Two parallel members join the wheels of a trolley-carrying cart to its spine, which lies along one side. Datum: cart's middle; x toward the open side, heights above the floor.
- Spine: steel box, face at x −390, heights 155 to 195. A 5 mm flange lies on top of it and reaches out to x −370.
- Two steel wheel plates, 10 mm thick, centred at x −290 and 430, have shoulders at height 155, centred 135 mm either side of the middle.
- The outer wheel plate ends at x 435.
- Room: 116 to 159 mm from the middle; nothing above height 195, where a beam comes down.
- A 150 kg trolley may stand with all its load 150 mm off the middle; only the couplings at the cart's ends hold it level.
- Each wheel carries about 1.2 kN, 35 mm outside its plate.
- 480 a year.

The off-centre trolley is the hard case. It tips the cart with 1,472 × 0.15 = 221 N m, which the two members pass to the spine as a pair of ±820 N, 270 mm apart. If all of it comes in at the outer wheel plate, 820 mm from the spine, that bends each with 672 N m. The overhung wheel adds about 21 N m.

A 30 × 40 × 3 mm box tube stood on edge has a section modulus of about 3,600 mm³, so it sees at most about 190 MPa, under the 235 MPa at which S235 yields. It also resists twist, which a flat bar of the same height would do poorly. The 40 mm height uses all the room above the shoulders and matches the spine's box. The weld can't run right round the tube's end, though. The spine's flange covers the top for 20 mm, so there the seam follows the flange's edge and runs back to the box along both sides of the tube, under the flange. At the bottom the box's rounded edge, of 8 mm radius, leaves a groove about 2 mm wide inside and 8 mm outside, which the weld must fill to the tube's full 3 mm wall.

The tube is S235 and sawn square to 825 mm. It has no holes or notches, so at 480 a year the saw does all the work.

The model, in CadQuery:

```python
"""Chassis tube.

Its z runs along the brief's x, from 0 at the spine's face (x = -390); its y points up, from 0 at height 175.
"""

import cadquery as cq

SPINE_X = -470
SPINE_TUBE = (80, 40, 4)
CART_WHEEL_XS = (-325, 465)
SLEEVE_LONG = 60
CART_CHEEK_T = 10
CHASSIS_TUBE = (30, 40, 3)
CHEEK_XS = (CART_WHEEL_XS[0] + SLEEVE_LONG / 2, CART_WHEEL_XS[1] - SLEEVE_LONG / 2 - CART_CHEEK_T)
CHASSIS_X = (SPINE_X + SPINE_TUBE[0], CHEEK_XS[1] + CART_CHEEK_T)
section = CHASSIS_TUBE
length = CHASSIS_X[1] - CHASSIS_X[0]

w, h, wall = section
bore = (
    cq.Workplane("XY")
    .rect(w - 2 * wall, h - 2 * wall)
    .extrude(length)
    .edges("|Z")
    .fillet(wall)
)
tube = (
    cq.Workplane("XY")
    .rect(w, h)
    .extrude(length)
    .edges("|Z")
    .fillet(2 * wall)
    .cut(bore)
)

result = tube
```
